- Purpose: the grip on top of a French press's plunger, pressed with the palm and pulled up with the fingers.
- It is fixed for good to a bought, knurled brass insert, which lies on the axis with its mouth level with the knob's underside (datum). The insert is 12 mm long and 6.5 mm across, with a 5.5 mm waist from 4 to 8 mm up.
- At the end of the stroke the underside lands on a flat 8 mm across at the top of a domed lid.
- Loads: 100 N down; 1 Nm when the insert is tightened on its rod.
- Surroundings: steam, wet hands, dishwasher. It does not touch the coffee.
- Needed: 500,000 a year.

A palm pushes with up to 100 N from no fixed direction, so the knob is a plain 24 mm ball with no edges under the palm. It is cut off below to an 8 mm flat that matches the landing on the lid.

The ball leaves almost 9 mm of material beside the insert and 11 mm above it. A thermoplastic that thick would sink and cool slowly, so I use bakelite, compression moulded round the insert. The compound fills the insert's waist, and that 0.5 mm step keeps the knob from pulling off. The insert's knurl takes the 1 Nm.

The mould parts at the ball's equator, where both halves draw freely. Tumbling then takes off the flash.

The model, in CadQuery:

```python
"""Knob."""

from math import sqrt
import cadquery as cq

KNOB_D = 24
KNOB_FLAT = 8
INSERT_D = 6.5
INSERT_L = 12
INSERT_WAIST = 5.5
KNOB_CENTRE = sqrt(KNOB_D**2 - KNOB_FLAT**2) / 2


def insert_body():
    """A waist anchors it in the knob; its knurl is left plain"""
    waist = cq.Workplane("XY").circle(INSERT_WAIST / 2).extrude(INSERT_L)
    ends = (
        cq.Workplane("XY")
        .circle(INSERT_D / 2)
        .extrude(INSERT_L / 3)
    )
    return waist.union(ends).union(ends.translate((0, 0, 2 * INSERT_L / 3)))


def knob_ball():
    above = cq.Workplane("XY").box(
        2 * KNOB_D, 2 * KNOB_D, 2 * KNOB_D, centered=(True, True, False)
    )
    return (
        cq.Workplane("XY")
        .sphere(KNOB_D / 2)
        .translate((0, 0, KNOB_CENTRE))
        .intersect(above)
    )


result = knob_ball().cut(insert_body())
```
